First link of a table-top SCARA robot. Datum: shoulder axis at table level, x toward the elbow.

- Shoulder reducer, from below: ring Ø110, brim face at z 184, twelve M4 threads on Ø102.
- Elbow reducer, from above at x 200: ring Ø90, brim face at z 205, twelve M3 threads on Ø84.
- Both brims are sealed against grease by 1.5 mm O-rings, bores 90 and 73.
- Stop screw M8, pointing down at x 78.
- Two stop pegs at (141, ±27): shank Ø8 x 20, head Ø12 x 11, top at z 229. A bent one must be driven out from below.
- Gauge slots 5 wide and 2 deep set the joints' zero: one in the fixed seat, z 161, behind the shoulder axis, and one in the next link's underside, z 225, on the elbow's +y side. With the arm straight ahead, each faces a like slot in this link and a key fits both.
- Fixed parts reach z 164 below, and z 194 at a Ø49 gland 125 mm behind the axis; the arm turns ±134°. The next link sweeps above z 225.
- Loads: 32 N m bending at the shoulder, 98 N m about its axis. In a runaway the stop screw takes about 21 kN before it yields, and a peg about 5 kN before it bends.
- Keep it light; it is accelerated all day. 800 a year.

The two reducers enter from opposite sides, so the link is a shallow box, z 168 to 219, open below. At 800 a year a gravity die in A356 pays, where milling from solid would waste most of the block. Sides and ceiling are 5 mm, with a central rib and 2° draft. The hollow section's modulus is about 9.3 cm³, so 32 N m gives under 4 MPa; the box is there for stiffness. In a runaway the stop's 21 kN at 78 mm make 1.6 kN m; sideways the modulus is about 34 cm³, so the link sees about 50 MPa, still below the yield of A356.

Eight of the twelve shoulder screws are used, from above, with sunk heads. They share 98 N m / 51 mm = 1.9 kN by friction. The elbow's twelve go in from below through a deep pocket, with 10 mm of metal under their heads. Both bores and O-ring faces are machined from 2 mm of stock. The peg holes run right through cast bosses, so a drift can reach the shanks, and the M8 has a boss of its own with 20 mm of thread.

CAD program (build123d, mm):

```python
"""Inner arm."""

import functools
import math
from types import SimpleNamespace as Sizes
from build123d import *

INNER_L = 200
LEAD_IN = 0.5
DRILL_POINT = 140
PITCH = {3: 0.5, 4: 0.7, 5: 0.8, 6: 1, 8: 1.25, 30: 1.5, 32: 1.5}
CORE = {3: 2.5, 4: 3.3, 5: 4.2, 6: 5, 8: 6.8}
CLEAR = {3: 3.4, 4: 4.5, 5: 5.5, 8: 9}
SINK = {3: 6.5, 4: 8, 5: 10}
CORD, GROOVE_W, GROOVE_DEEP = 1.5, 2, 1.15  # O-rings
STOCK = 2  # on the machined faces of the castings
ZERO_W = 5
ZERO_DEEP = 2
J1_ZERO_R = 59.5
ARM_ZERO_R = 49
BASE_H = 153
STOP_R = 78
SEAT_T = 8
TWELVE = [15 + 30 * k for k in range(12)]
PAIRS = [a + 90 * k for k in range(4) for a in (45, 75)]  # J1 uses eight of the brim's twelve holes
SIZE_25 = Sizes(
    outer=110, spline=85, spline_t=10, race=88, roller=3.5, ring_z=11, ring_t=18, brim=3, cam=61.2, cup=0.6, tooth=0.7, inner_pcd=77, outer_pcd=102,
    screw=4, inner_oring=66, outer_oring=90
)
SIZE_20 = Sizes(
    outer=90, spline=70, spline_t=8.5, race=72, roller=2.5, ring_z=10, ring_t=16, brim=3, cam=49, cup=0.5, tooth=0.6, inner_pcd=62, outer_pcd=84,
    screw=3, inner_oring=53, outer_oring=73
)
SPLINE_SUNK = 9
J1_SPLINE_Z = BASE_H + SEAT_T - SPLINE_SUNK
J1_BRIM_Z = J1_SPLINE_Z + SIZE_25.ring_z + SIZE_25.ring_t + SIZE_25.brim
ARM_Z, ARM_TOP_Z, ARM_R1, ARM_R2, ARM_DRAFT, ARM_EDGE = 168, 219, 66, 54, 2, 1.5
BEVEL_W, BEVEL_H = 9, 3
PEG_AT = (141, 27)
PEG_SHANK = 8
PEG_SEAT_D = 13
PEG_SEAT = 1
PEG_BOSS_R = 7
ARM_SINK, ARM_SINK_EDGE = 7, 1
ARM_WALL, ARM_RIB, GREASE_R, LUG_BOSS_R, LUG_THREAD, CAST_R = 5, 5, 42, 9, 20, 3
ELBOW_POCKET_R, ELBOW_FLOOR, ELBOW_DISH_R, ELBOW_GRIP = 48, 12, 33, 10
BOSS_Z = 225
J2_SPLINE_Z = BOSS_Z + SPLINE_SUNK
J2_BRIM_Z = J2_SPLINE_Z - SIZE_20.ring_z - SIZE_20.ring_t - SIZE_20.brim
FLIP = Rot(180, 0, 0)
CUT = Mode.SUBTRACT


def tan(angle):
    return math.tan(math.radians(angle))


def polar(r, angle, centre=(0, 0)):
    return centre[0] + r * math.cos(math.radians(angle)), centre[1] + r * math.sin(math.radians(angle))


def circle_of(pcd, angles, centre=(0, 0)):
    return [polar(pcd / 2, a, centre) for a in angles]


def both_sides(xs, y):
    return [(x, side * y) for x in xs for side in (-1, 1)]


def at(points, z, turn=Location()):
    return [Pos(x, y, z) * turn for x, y in points]


PEGS = both_sides(PEG_AT[:1], PEG_AT[1])


def turned(*outline):
    """A body of revolution about z, from (radius, height) points."""
    with BuildPart() as body:
        with BuildSketch(Plane.XZ):
            Polygon(*outline, align=None)
        revolve(axis=Axis.Z)
    return body.part


def drill_depth(d, depth):
    """The core hole under a blind thread runs three pitches deeper."""
    return math.ceil(2 * (depth + 3 * PITCH[d])) / 2


def tapped(d, depth):
    """A blind tapped hole below z = 0."""
    r, deep = CORE[d] / 2, drill_depth(d, depth)
    return turned((0, 0), (d / 2, 0), (d / 2, -depth), (r, -depth), (r, -deep), (0, -deep - r / tan(DRILL_POINT / 2)))


def bored(d, depth, lead_in=LEAD_IN):
    """A pilot bore with its lead-in, below z = 0."""
    return turned((0, 0), (d / 2 + lead_in, 0), (d / 2, -lead_in), (d / 2, -depth), (0, -depth))


def groove(oring):
    """The face groove for an O-ring of that bore, below z = 0."""
    r = (oring + CORD) / 2
    return turned((r - GROOVE_W / 2, 0), (r + GROOVE_W / 2, 0), (r + GROOVE_W / 2, -GROOVE_DEEP), (r - GROOVE_W / 2, -GROOVE_DEEP))


def zero_slot(r):
    """A gauge slot along x, from a round end centred at r out through the rim, below z = 0."""
    with BuildPart() as slot:
        with BuildSketch():
            with Locations((r + 2 * ZERO_W, 0)):
                SlotCenterToCenter(4 * ZERO_W, ZERO_W)
        extrude(amount=-ZERO_DEEP)
    return slot.part


def drafted(r, z0, z1, draft):
    """A cone of radius r at z0 that narrows toward z1."""
    return turned((0, z0), (r, z0), (r - abs(z1 - z0) * tan(draft), z1), (0, z1))


def wrap(r1, r2, distance):
    """The outline round two circles on the x axis."""
    angle = math.degrees(math.acos((r1 - r2) / distance))
    a, b = polar(r1, -angle), polar(r2, -angle, (distance, 0))
    with BuildSketch() as plan:
        with BuildLine():
            Line(a, b)
            ThreePointArc(b, (distance + r2, 0), (b[0], -b[1]))
            Line((b[0], -b[1]), (a[0], -a[1]))
            ThreePointArc((a[0], -a[1]), (-r1, 0), a)
        make_face()
    return plan.sketch


def arm_plan(inset, z):
    """The arm's outline at height z, less inset all round."""
    less = inset + (z - ARM_Z) * tan(ARM_DRAFT)
    return wrap(ARM_R1 - less, ARM_R2 - less, INNER_L)


def dish(r, z0, z1):
    """A cast round pocket from z0 to its floor at z1."""
    with BuildPart() as pocket:
        add(drafted(r, z0, z1, ARM_DRAFT))
        fillet(pocket.edges().filter_by(GeomType.CIRCLE).sort_by(SortBy.RADIUS)[0], CAST_R)
    return pocket.part


@functools.cache
def inner_arm_casting():
    parting, ceiling = ARM_Z - STOCK, ARM_TOP_Z - ARM_WALL
    side = math.degrees(math.asin((ARM_R1 - ARM_R2) / INNER_L))
    rim = ARM_R1 - (ARM_TOP_Z - ARM_Z) * tan(ARM_DRAFT)
    with BuildPart() as bevels:
        with BuildSketch(Plane.YZ.rotated((0, 0, -side))):
            Polygon(
                (rim - 2 * BEVEL_W, ARM_TOP_Z + BEVEL_H), (rim + BEVEL_W, ARM_TOP_Z - 2 * BEVEL_H), (rim + BEVEL_W, ARM_TOP_Z + BEVEL_H), align=None
            )
        extrude(amount=INNER_L)
        mirror(about=Plane.XZ)
        for x, r in ((0, ARM_R1), (INNER_L, ARM_R2)):
            with Locations((x, 0)):
                add(drafted(r + 1, ARM_TOP_Z - 3 * BEVEL_H, ARM_TOP_Z + 2 * BEVEL_H, 15), mode=CUT)
    with BuildPart() as bays:  # either side of the rib
        with BuildSketch(Plane.XY.offset(parting)) as plan:
            add(arm_plan(ARM_WALL, parting))
            Circle(ARM_R1 - ARM_WALL / 2, mode=CUT)
            with Locations((INNER_L, 0)):
                Circle(ELBOW_POCKET_R + ARM_WALL - 1, mode=CUT)
            with Locations((INNER_L / 2, 0)):
                Rectangle(INNER_L, ARM_RIB - 1, mode=CUT)
            SlotCenterToCenter(2 * STOP_R, 2 * LUG_BOSS_R, mode=CUT)
            for x, y in PEGS:
                with Locations((x, y)):
                    SlotCenterPoint(((INNER_L - x) / 2, -y / 2), (0, 0), 2 * PEG_BOSS_R, mode=CUT)
            tangent = [((STOP_R, 0), LUG_BOSS_R), *[(peg, PEG_BOSS_R) for peg in PEGS]]
            fillet([v for v in plan.vertices() if all(math.dist((v.X, v.Y), boss) > r + 0.01 for boss, r in tangent)], 2 * CAST_R)
        extrude(amount=ceiling - parting, taper=ARM_DRAFT)
        fillet(bays.edges().group_by(Axis.Z)[-1], CAST_R)
    with BuildPart() as casting:
        extrude(Pos(0, 0, parting) * arm_plan(0, parting), ARM_TOP_Z - parting, dir=(0, 0, 1), taper=ARM_DRAFT)
        fillet(casting.edges().group_by(Axis.Z)[-1], ARM_EDGE)
        add(bevels.part, mode=CUT)
        add(bays.part, mode=CUT)
        add(dish(SIZE_25.outer / 2 - STOCK, parting, J1_BRIM_Z - STOCK), mode=CUT)
        add(dish(GREASE_R, J1_BRIM_Z - STOCK, ceiling), mode=CUT)
        with Locations((INNER_L, 0)):
            add(dish(ELBOW_POCKET_R, parting, J2_BRIM_Z - ELBOW_FLOOR), mode=CUT)
            add(dish(ELBOW_DISH_R, J2_BRIM_Z - ELBOW_FLOOR, J2_BRIM_Z - ARM_WALL), mode=CUT)
            add(dish(SIZE_20.outer / 2 - STOCK, ARM_TOP_Z, J2_BRIM_Z + STOCK), mode=CUT)
    return casting.part


with BuildPart() as arm:
    add(inner_arm_casting())
    split(bisect_by=Plane.XY.offset(ARM_Z))
    with Locations(Pos(0, 0, ARM_Z) * FLIP):
        add(bored(SIZE_25.outer, J1_BRIM_Z - ARM_Z), mode=CUT)
        with Locations((STOP_R, 0)):
            add(tapped(8, LUG_THREAD), mode=CUT)
        with Locations(Rot(0, 0, 180)):
            add(zero_slot(J1_ZERO_R), mode=CUT)
    with Locations(Pos(0, 0, J1_BRIM_Z) * FLIP):
        add(groove(SIZE_25.outer_oring), mode=CUT)
    with Locations(*at(circle_of(SIZE_25.outer_pcd, PAIRS), ARM_TOP_Z)):
        add(bored(SINK[4], ARM_SINK, ARM_SINK_EDGE), mode=CUT)
        Hole(CLEAR[4] / 2, ARM_TOP_Z - J1_BRIM_Z)
    with Locations(*at(PEGS, ARM_TOP_Z)):
        CounterBoreHole(PEG_SHANK / 2, PEG_SEAT_D / 2, PEG_SEAT, ARM_TOP_Z - ARM_Z)
    with Locations((INNER_L, 0, ARM_TOP_Z)):
        add(bored(SIZE_20.outer, ARM_TOP_Z - J2_BRIM_Z), mode=CUT)
        with Locations(Rot(0, 0, 90)):
            add(zero_slot(ARM_ZERO_R), mode=CUT)
    with Locations((INNER_L, 0, J2_BRIM_Z)):
        add(groove(SIZE_20.outer_oring), mode=CUT)
    with Locations(*at(circle_of(SIZE_20.outer_pcd, TWELVE, (INNER_L, 0)), ARM_Z, FLIP)):  # from below
        CounterBoreHole(CLEAR[3] / 2, SINK[3] / 2, J2_BRIM_Z - ELBOW_GRIP - ARM_Z, J2_BRIM_Z - ARM_Z)

result = arm.part
```
